Design the left half of a walking toy dog's body; the right half meets it on the middle plane. Places are (tailward, up from the floor) in mm; depths run outward from the middle plane.

- Front hip (0, 46.5): a Ø8.6 leg sleeve circles at 2.5 mm radius. Its lever, at depth 16.9 to 18.9, has a 4.2 mm slot that needs a fixed guide 12 mm from the hip, at 115° from tailward.
- Rear hip (60, 49.5): a Ø8.6 sleeve rocks 12° each way.
- Both hips: a Ø39 trim ring seats at depth 22.6, with three Ø3 pegs to be heat-staked inside, 13.5 mm from the hip at 30°, 150° and 270° from tailward; a link slides inside, out to depth 20.9.
- Gearbox pegs, Ø3.2: (10.7, 61.4) and (44, 68.5).
- Sleeves and pegs narrow outward by 0.8° a side: the sleeves from Ø8.6 at depth 18.9 to Ø8.3 at 29.6, the pegs from Ø3.2 at 10.7.
- Neck post, Ø12: (-16, 82), leaning 25° forward.
- Also held: battery box 32.8 mm wide, 36 x 16 mm board, Ø27 speaker, slide switch, back and chest trim, tail.

Loads: 100 N on the back, 70 N outward at a paw, 0.45 N m twist on a leg. 200,000 a year.

Nearly every fit lies along the hip axes, so I mould the shell in ABS and draw it sideways; bores, pockets and pins then need no slides. The wall is 1.8 mm, and 1.6 mm behind the rings, which puts its inner face at depth 21.0, clear of the link by 0.1.

The rear sleeve turns in a plain bore 8.5 mm long, which tapers with it from Ø8.74 to Ø8.51 and leaves 0.2 mm of play. The front hole is 8.6 + 2 x 2.5 + 0.6 = 14.2 mm, and a collar with a 1.5 mm wall stiffens its edge.

The guide is a Ø4 pin. The sleeve comes within 12 - 2.5 = 9.5 mm of it, where a 0.45 N m twist gives 0.45/0.0095 = 47 N, 3.05 mm from the wall: 23 MPa, against about 42 for ABS.

Four cored bosses take tapping screws from the right. Ribs and slots hold the board, speaker and switch between the halves, so these need no screws. The sideways push has the least margin: I estimate 90 N at yield, to be tested.

The part in build123d (millimetres):

```python
"""Left body shell."""

import functools
import math
from build123d import *

DRAFT = 0.8
GAP = 0.1  # round a piece that only sits in its place
PLAY = 0.2  # on the diameter of a running fit
STAKE = 0.7  # height of a heat-staked head
FAR = 34  # beyond the widest shell
BODY_ROWS = [(-35.5, 40, 59, 19.5, 49, 2.7, 2.7), (-28, 26, 73.5, 25.5, 48, 2.9, 2.7), (-14, 20, 79.5, 26.5, 47.5, 3.1, 2.7), (3, 22, 86, 29, 47.5, 3.3, 2.6),
             (18, 27.5, 83, 26, 48, 3.4, 2.6), (32, 31.5, 78, 22.5, 49, 3.4, 2.5), (46, 29.5, 84, 26, 50, 3.4, 2.5), (61, 22, 85.5, 30.5, 51.5, 3.4, 2.4),
             (78, 28, 82, 27, 53, 3.1, 2.3), (88, 43.5, 66, 12, 55, 2.7, 2.2)]
BIB_ROWS = [(54, 29, 35.5, 5.5, 32, 2.1, 2.3), (57, 24, 38, 12.5, 31, 2.1, 2.6), (64, 20, 37, 14, 28, 2.2, 2.7), (70.5, 17, 33, 15.5, 24, 2.2, 2.5), (75, 18, 26.5, 11, 22, 2.2, 2.2)]
BODY_WALL, WALL, RIB = 1.8, 1.6, 1.2
FRONT_HIP, REAR_HIP = Vector(0, 46.5), Vector(60, 49.5)
NECK, NECK_LEAN = Vector(-16, 82), 25
COLLAR_R, COLLAR_TOP, COLLAR_EDGE, COLLAR_SHIFT, COLLAR_DEPTH = 19.5, -1.5, 4.5, 1, 16
PANEL_EDGE = [(20, 87), (20.2, 82.6), (21.6, 80), (24.8, 77.2), (29.5, 73), (35.5, 72.5), (44.5, 75), (55.5, 77.5), (65.5, 78.8), (69.8, 80.8), (70.7, 83), (70.8, 87)]
PANEL_PINS = [(24.9, 74.1), (61, 74.5)]
PLATE_SIZE = (40.6, 14.4)
PLATE_Z = 46
PLATE_BACK = -29
PLATE_FOOT = (42.3, 16.5)
CHEST_LINE = [(-37, 37.6), (-32.5, 37), (-28, 35.6), (-21.5, 32.5), (-13, 28)]
FLANK_GROOVE = [(11.5, 25.5), (26.6, 43.7), (28.2, 47.8), (42, 47.8), (42, 44.2), (28.2, 44.2), (12.3, 25)]
GROOVE_END, GROOVE_END_SIZE = (38.5, 46), (8, 3.4)  # here it deepens to the ring's seat, so that the ring shows as a tab
BELLY_LINE = [(22.5, 31.5), (29.5, 36), (36, 37.7), (44.5, 36.7), (50, 34.6)]
LINE_WIDTH = 0.7
GROOVE_DEPTH = 0.85
SOUND_SLOTS = [((-25.2, 26.5), 45, 5.5), ((-21.7, 23.9), 62, 6.5), ((-17.6, 22.3), 74, 6.5)]  # place, direction through the wall, half length
SOUND_SLOT_WIDTH = 1.1
BODY_SCREWS = [(-24.4, 39.6), (12, 76), (69.7, 73), (76, 34)]
WELL_MOUTH = (-45, 7)  # direction and level from which its well lies open, where the rump would leave a feather edge
RING_D = 39
RING_TOP = 29
RING_SEAT = 22.6
RING_PEG_D, RING_PEG_R, RING_PEG_ANGLES = 3, 13.5, (30, 150, 270)
HIP_WALL = RING_SEAT - WALL
HUB_BASE = 29.7
TAIL_ROOT, TAIL_LEAN = Vector(83, 72.5), 34
TAIL_NECK = (5, 6)
KNOB_Z = 40.5
KNOB_D = 5.2
KNOB_FOOT = 1.5
PILOT_D, PILOT_DEPTH, CLEAR_D, BOSS_D, WELL_D = 1.9, 16, 2.6, 4.7, 4.8
PIN_D, PIN_LENGTH, POST_D, LUG_THICK = 2.2, 3.5, 4.2, 2
THROW = 2.5
PIN_LEAD = 0.9
LEVER_FACE = 16.9
LEVER_THICK = 2
SLEEVE_D = 8.6
GUIDE_RISE = 12
GUIDE_ANGLE = 115
GUIDE_D = 4
ORBIT_D, ORBIT_WALL = SLEEVE_D + 2 * THROW + 3 * PLAY, 1.5
NECK_D = 12
NECK_FLANGE_D = 16
NECK_DECK = -8.5
SLIDE_THICK = 2.8
SLIDE_PINS = [(15.5, -30), (-4, -24.3)]
SLIDE_PIN_D = 3.2
CASE_HALF = 11.5
CASE_PEG = (44, 68.5)
BAY_START, BAY_END, BAY_HALF, BAY_ROOF, BOX_WALL = 15, 68.8, 15, 48.3, 1.4
DOOR_START = 4.5
BOARD_SIZE = (36, 16)
BOARD_THICK = 1.2
BOARD_AT = Vector(0, -22.6, 46.5)
SOCKET_Y = -4.2
SWITCH_SIZE = (8.6, 3.6, 3.8)
SWITCH_FACE = 78.8
SWITCH_TRAVEL = 2
KNOB_OVERTRAVEL = 0.6
SPEAKER_D = 27
SPEAKER_RIM = 2.4
SPEAKER_AT = Vector(-13.5, 28.8)
SPEAKER_TILT = -14


def polar(length, angle):
    return Vector(length * math.cos(math.radians(angle)), length * math.sin(math.radians(angle)))


def heading(vector):
    return math.degrees(math.atan2(vector.Y, vector.X))


NECK_FRAME = Pos(NECK) * Rot(0, 0, NECK_LEAN)
GUIDE_PIN = FRONT_HIP + polar(GUIDE_RISE, GUIDE_ANGLE)
LINK_FACE = LEVER_FACE + LEVER_THICK + GAP
SLIDE_FACE = CASE_HALF + PLAY
SLIDE_BACK = SLIDE_FACE + SLIDE_THICK + PLAY
CASE_GUIDES = [(NECK_FRAME * Pos(at)).position for at in SLIDE_PINS]
BOX_HALF, BOX_START, BOX_END, BOX_TOP = BAY_HALF + BOX_WALL, BAY_START - BOX_WALL, BAY_END + BOX_WALL, BAY_ROOF + BOX_WALL
DOOR_HALF, DOOR_END = BAY_HALF + 0.6, BAY_END + 0.6


def blend(rows, t):
    """The section at t (0 to 1) of the cubic B-spline that the rows control, closed to a round tip at each end."""
    tips = [(row[0], row[4], row[4], 0, *row[4:]) for row in (rows[0], rows[-1])]
    rows = [tips[0], *rows, tips[1]]
    spans = len(rows) - 3
    knots = [min(max(k - 3, 0), spans) / spans for k in range(spans + 7)]
    first = min(int(t * spans), spans - 1)
    near = rows[first:first + 4]
    for level in (1, 2, 3):
        for k in range(3, level - 1, -1):
            share = (t - knots[first + k]) / (knots[first + k + 4 - level] - knots[first + k])
            near[k] = [a + (b - a) * share for a, b in zip(near[k - 1], near[k])]
    return near[3]


def skin_point(rows, t, angle):
    x, low, high, half, mid, full_low, full_high = blend(rows, t)
    up, out = math.sin(math.radians(angle)), math.cos(math.radians(angle))
    height, full = (high - mid, full_high) if up > 0 else (mid - low, full_low)
    reach = (abs(up) ** full + abs(out) ** full) ** (-1 / full)
    return Vector(x, mid + height * reach * up, half * reach * out)


def skin(rows, depth=0, seam=180, around=24):
    """A smooth solid along X through the rows, depth under their surface. seam: where its sections start, in degrees up from +Z."""
    count, tip, sections = 3 * len(rows) + 4, 0.04 / len(rows), []
    for k in range(count):
        t, points = 0.5 - (0.5 - tip) * math.cos(math.pi * k / (count - 1)), []
        for angle in (seam + 360 * j / around for j in range(around)):
            along = skin_point(rows, t + tip / 2, angle) - skin_point(rows, t - tip / 2, angle)
            across = skin_point(rows, t, angle + 3) - skin_point(rows, t, angle - 3)
            points.append(skin_point(rows, t, angle) - along.cross(across).normalized() * depth)
        if k in (0, count - 1):
            points = [Vector(blend(rows, t)[0] + (-depth if k else depth), p.Y, p.Z) for p in (skin_point(rows, t, seam + 360 * j / around) for j in range(around))]
        sections.append(Wire([Edge.make_spline(points, periodic=True, parameters=list(range(around + 1)))]))
    return Solid.make_loft(sections)


def peg(at, d, start, end, draft=DRAFT):
    """A round along Z, d across at start, that narrows toward end by draft (or widens, if that is negative)."""
    plane, length = Plane((*tuple(at)[:2], start), z_dir=(0, 0, end - start)), abs(end - start)
    if not draft:
        return Solid.make_cylinder(d / 2, length, plane)
    return Solid.make_cone(d / 2, d / 2 - length * math.tan(math.radians(draft)), length, plane)


def block(at, size, start, end, draft=DRAFT, angle=0):
    """A rectangle along Z, of that size at start and turned by angle, that narrows toward end like a peg."""
    (wide, high), length = size, abs(end - start)
    less = length * math.tan(math.radians(draft))
    wedge = Solid.make_wedge(wide, length, high, less, less, wide - less, high - less)
    return Pos(*tuple(at)[:2], start) * Rot(0, 0, angle) * Rot(math.copysign(90, end - start), 0, 0) * Pos(-wide / 2, 0, -high / 2) * wedge


def socket(at, size, start, angle=0):
    """A thin rectangular tube from start out to a shell's wall: the seat of something that the two shells hold between them."""
    mouth = block(at, [side + 0.8 for side in size], start - 0.1, start + 0.5, 45, angle)
    return block(at, [side + 2 * RIB for side in size], start, FAR, -DRAFT, angle) - [block(at, size, start - 1, FAR + 1, DRAFT, angle), mouth]


def lead_in(at, d, mouth, way=1):
    """The chamfer at a hole's mouth; way is the direction of the hole along Z."""
    return peg(at, d + 0.8, mouth - 0.1 * way, mouth + 0.5 * way, 45)


def stake_head(at, d, face):
    """The countersunk head of a heat-staked peg, or its seat."""
    return peg(at, d + 2 * STAKE, face, face + STAKE, 45)


def rounded(corners):
    """A polygon of (x, y, radius)."""
    with BuildSketch() as outline:
        with BuildLine():
            Polyline([corner[:2] for corner in corners], close=True)
        make_face()
        for x, y, radius in corners:
            if radius:
                fillet(outline.vertices().sort_by_distance((x, y, 0))[0], radius)
    return outline.sketch


def window(edge, inward, gap=0, both=False):
    """All that lies on the inward side of a trim's edge, through a shell; it closes in toward the flanks, for draft."""
    inward = polar(1, inward)

    def outline(z, level):
        line = Edge.make_spline([Vector(*point, z) + inward * (gap + level * math.tan(math.radians(DRAFT))) for point in edge])
        corners = [line @ 1, line @ 1 + inward * 45, line @ 0 + inward * 45, line @ 0]
        return Wire([line, *(Edge.make_line(a, b) for a, b in zip(corners, corners[1:]))])
    levels = [(-FAR, FAR), (0, 0), (FAR, FAR)] if both else [(-2, -2), (FAR, FAR)]
    return Solid.make_loft([outline(*level) for level in levels], ruled=True)


def panel_line(points):
    """A narrow band along a line on a shell."""

    def outline(z):
        line, half = Edge.make_spline([Vector(*point, z) for point in points]), LINE_WIDTH / 2 + z * math.tan(math.radians(DRAFT))
        sides = [Edge.make_spline([line @ (k / 6) + (line % (k / 6)).cross(Vector(0, 0, side * half)) for k in range(7)]) for side in (1, -1)]
        return Wire([*sides, *(Edge.make_line(sides[0] @ end, sides[1] @ end) for end in (0, 1))])
    return Solid.make_loft([outline(-2), outline(FAR)], ruled=True)


def screw_bosses(places, side):
    """What stands in a shell at its screws: cored bosses on the left, the walls of the wells on the right."""
    if side > 0:
        return [peg(at, BOSS_D, -4, FAR, -DRAFT) - peg(at, PILOT_D + 0.1, -5, PILOT_DEPTH) for at in places]
    return [peg(at, WELL_D + 2 * RIB, -4, FAR, -DRAFT) for at in places]


def screw_holes(places, side):
    if side > 0:
        return [lead_in(at, PILOT_D, 0) for at in places]
    return [tool for at in places for tool in (peg(at, CLEAR_D, -1, WALL + 1, 0), peg(at, WELL_D, WALL, FAR, -DRAFT))]


def pin_posts(places, start):
    return [peg(at, POST_D, start, FAR, -DRAFT) for at in places]


def pin(at, d, root, tip, lead=0.35):
    """A drafted pin with a chamfered tip."""
    with BuildPart() as part:
        add(peg(at, d, root, tip))
        chamfer(part.edges().filter_by(GeomType.CIRCLE).sort_by(Axis.Z, reverse=tip < root)[-1], lead)
    return part.part


def pins(places, start):
    """Locating pins that stand out of the left posts."""
    return [pin(at, PIN_D, start + 0.5, -PIN_LENGTH) for at in places]


def pin_holes(places, start, d=PIN_D, depth=PIN_LENGTH + 3):
    return [tool for at in places for tool in (peg(at, d + GAP, start - 1, depth), lead_in(at, d, start))]


def left_of(level=0):
    return Solid.make_box(300, 300, 100, Plane((-150, -150, level)))


@functools.cache
def trunk(depth=0, seam=180):
    return skin(BODY_ROWS, depth, seam)


@functools.cache
def body_form(depth=0):
    """The trunk and its collar, depth under their surface, with the bib, which only moves tailward by 1.2 times depth."""
    r, top = COLLAR_R - depth, COLLAR_TOP - depth
    with BuildPart() as collar:
        with BuildSketch():
            add(rounded([(0, top, 0), (r - 0.6, top - 0.5, COLLAR_EDGE - depth), (r + 0.6, -COLLAR_DEPTH, 0), (0, -COLLAR_DEPTH, 0)]))
        revolve(axis=Axis.Y)
    with BuildPart() as form:
        add(trunk(depth))
        add(NECK_FRAME * Pos(COLLAR_SHIFT, 0) * Rot(0, 90, 0) * collar.part)
        add(Pos(1.2 * depth, 0) * Rot(0, 0, 90) * skin(BIB_ROWS, around=16))
    return form.part


def plate_prism(gap=0):
    """The chest plate's outline, run through the chest."""
    with BuildPart() as prism:
        with BuildSketch(Plane((PLATE_BACK, PLATE_Z, 0), x_dir=(0, 0, 1), z_dir=(-1, 0, 0))):
            SlotOverall(*(side + 2 * gap for side in PLATE_SIZE))
        extrude(amount=10, taper=DRAFT)
    return prism.part


def body_windows():
    """The openings that the two shells form between them."""
    tail = Pos(TAIL_ROOT) * Rot(0, 0, TAIL_LEAN)
    knob = Plane((SWITCH_FACE + KNOB_FOOT, KNOB_Z, 0), x_dir=(0, 0, 1), z_dir=(1, 0, 0))
    with BuildPart() as knob_slot:
        with BuildSketch(knob):
            SlotCenterToCenter(SWITCH_TRAVEL + KNOB_OVERTRAVEL, KNOB_D + PLAY)
        extrude(amount=10)
    return [window(PANEL_EDGE, 90),
            block(((DOOR_START + DOOR_END) / 2, 25), (DOOR_END - DOOR_START + 0.6, 21), -2, DOOR_HALF + GAP),
            NECK_FRAME * Rot(90, 0, 0) * peg((0, 0), NECK_D + PLAY, 0, 1 - NECK_DECK, 0),
            tail * block((-1, 0), (8, TAIL_NECK[0]), -1, TAIL_NECK[1] / 2, 0),
            plate_prism(GAP),
            knob_slot.part,
            *[block(at, (8, SOUND_SLOT_WIDTH + 0.15), -1, length, DRAFT, angle) for at, angle, length in SOUND_SLOTS]]


def hip_pads(depth):
    """What the ring pockets take from the inside of the trunk, depth under their faces."""
    return [peg(hip, RING_D + PLAY + 2 * depth, RING_SEAT - depth, FAR, -1) for hip in (FRONT_HIP, REAR_HIP)]


@functools.cache
def body_blank():
    """What both body shells have in common outside: the form with its lines and ring pockets."""
    with BuildPart() as lines:
        with BuildSketch():
            Polygon(*FLANK_GROOVE, align=None)
        extrude(amount=FAR, dir=(0, 0, 1))
        add([panel_line(CHEST_LINE), panel_line(BELLY_LINE)])
        add(trunk(GROOVE_DEPTH), mode=Mode.SUBTRACT)
    with BuildPart() as blank:
        add(body_form())
        add(left_of(), mode=Mode.INTERSECT)
        add(lines.part, mode=Mode.SUBTRACT)
        add([*hip_pads(0), block(GROOVE_END, GROOVE_END_SIZE, RING_SEAT, RING_SEAT + 4, -DRAFT)], mode=Mode.SUBTRACT)
    return blank.part


def body_fittings(side):
    """Bosses, posts, ribs and seats inside a body shell."""
    speaker = Pos(SPEAKER_AT) * Rot(0, 0, SPEAKER_TILT)
    box_room = block(((BOX_START + BOX_END) / 2, BOX_TOP - 20), (BOX_END - BOX_START + 0.2, 40.2), -1, BOX_HALF + GAP, 0)
    switch = (SWITCH_FACE - SWITCH_SIZE[1] / 2, KNOB_Z)
    near_hips = [(Vector(at), heading(hip - Vector(at))) for at, hip in zip(BODY_SCREWS[::2], (FRONT_HIP, REAR_HIP)) if side < 0]
    return [*screw_bosses(BODY_SCREWS, side),
            *[block(at + polar(WELL_D / 2 + RIB, angle), (2 * RIB, 5.6), HIP_WALL, FAR, -DRAFT, angle) for at, angle in near_hips],
            *pin_posts(PANEL_PINS, LUG_THICK / 2 + GAP),
            block(GROOVE_END, [side + 2 * RIB for side in GROOVE_END_SIZE], HIP_WALL, FAR, -DRAFT),
            peg(CASE_PEG, SLIDE_PIN_D + 2 * RIB, CASE_HALF + GAP, FAR, -DRAFT),
            peg(CASE_GUIDES[0], SLIDE_PIN_D + 2 * RIB, SLIDE_BACK, FAR, -DRAFT),
            NECK_FRAME * block((0, NECK_DECK + 0.8), (NECK_FLANGE_D + 2, 1.3), -1, FAR, -DRAFT),
            *[NECK_FRAME * block((way * (NECK_D / 2 + RIB), (NECK_DECK + COLLAR_TOP) / 2), (RIB, COLLAR_TOP - NECK_DECK - 1.6), -1, FAR, -DRAFT) for way in (1, -1)],
            block((PLATE_BACK + 2.4, PLATE_FOOT[0]), (5, RIB), PLATE_FOOT[1] - 2, FAR, -DRAFT),
            block((BOX_END - 0.5, BOX_TOP + 0.8), (5, RIB), BOX_HALF - 1.5, FAR, -DRAFT),
            *[block((y, z), (6, RIB), BOX_HALF - 2.5, FAR, -DRAFT) - box_room for y, z in ((BOX_START, 34.5), (BOX_END, 46))],
            socket(switch, [size + 0.25 for size in SWITCH_SIZE[1:]], SWITCH_SIZE[0] / 2 - 1.2),
            block(switch, (RIB, SWITCH_SIZE[2] + 1), SWITCH_SIZE[0] / 2 + GAP, FAR, -DRAFT),
            socket((BOARD_AT.Y + 1.5, BOARD_AT.Z + BOARD_THICK / 2), (9, BOARD_THICK + 0.2), BOARD_SIZE[0] / 2 - 1.5) - board_room(),
            block((BOARD_AT.Y + BOARD_SIZE[1] / 2 + 0.8, BOARD_AT.Z + BOARD_THICK / 2), (RIB, 4), BOARD_SIZE[0] / 2 - 1.5, FAR, -DRAFT),
            speaker * (socket((0, SPEAKER_RIM / 2), (14, SPEAKER_RIM + 0.25), 10.2) - Rot(-90, 0, 0) * peg((0, 0), SPEAKER_D + PLAY, -GAP, SPEAKER_RIM + GAP, 0))]


def board_room():
    """The board's edge, and the row of sockets on it."""
    top, edge = BOARD_AT.Z + BOARD_THICK, BOARD_SIZE[0] / 2 + GAP
    return [block((BOARD_AT.Y, top - BOARD_THICK / 2), (BOARD_SIZE[1] + PLAY, BOARD_THICK + 0.2), 0, edge, 0), block((BOARD_AT.Y + SOCKET_Y, top + 1.5), (4.4, 4), 0, edge - 0.7, 0)]


def well_mouth(grow=0):
    angle, level = WELL_MOUTH
    return block(Vector(BODY_SCREWS[-1]) + polar(WELL_D / 2, angle), (WELL_D, WELL_D + 0.3 + 2 * grow), level - grow, RING_SEAT + grow + 1, -DRAFT, angle)


side = 1

ring_pegs = [hip + polar(RING_PEG_R, angle) for hip in (FRONT_HIP, REAR_HIP) for angle in RING_PEG_ANGLES]
with BuildPart() as room:
    add(body_form(BODY_WALL))
    add(left_of(-0.5), mode=Mode.INTERSECT)
    add(hip_pads(WALL), mode=Mode.SUBTRACT)
    add(body_fittings(side), mode=Mode.SUBTRACT)
with BuildPart() as shell:
    add(body_blank())
    add(room.part, mode=Mode.SUBTRACT)
    add(body_windows(), mode=Mode.SUBTRACT)
    # the rear hip's bearing; the collar that stiffens the wall round the front hip's orbit, and that hip's guide pin
    add([peg(REAR_HIP, SLEEVE_D + 4, RING_SEAT - 0.5, HUB_BASE - PLAY), peg(FRONT_HIP, ORBIT_D + 2 * ORBIT_WALL, RING_SEAT - 0.5, RING_TOP),
         pin(GUIDE_PIN, GUIDE_D, HIP_WALL + 0.5, LEVER_FACE - PIN_LEAD + GAP, PIN_LEAD)])
    add([peg(REAR_HIP, SLEEVE_D + PLAY, LINK_FACE, FAR), lead_in(REAR_HIP, SLEEVE_D + PLAY, HIP_WALL), peg(FRONT_HIP, ORBIT_D, HIP_WALL - 1, FAR),
         *[tool for at in ring_pegs for tool in (peg(at, RING_PEG_D + GAP, HIP_WALL - 1, FAR, 0), stake_head(at, RING_PEG_D + GAP, HIP_WALL - 0.02))],
         *screw_holes(BODY_SCREWS, side), *pin_holes([CASE_PEG], CASE_HALF + GAP, SLIDE_PIN_D, LINK_FACE),
         *pin_holes(CASE_GUIDES[:1], SLIDE_BACK, SLIDE_PIN_D, HIP_WALL)], mode=Mode.SUBTRACT)
    if side > 0:
        add(pins(PANEL_PINS, LUG_THICK / 2 + GAP))
    else:
        add([*pin_holes(PANEL_PINS, LUG_THICK / 2 + GAP), well_mouth()], mode=Mode.SUBTRACT)

result = shell.part
```
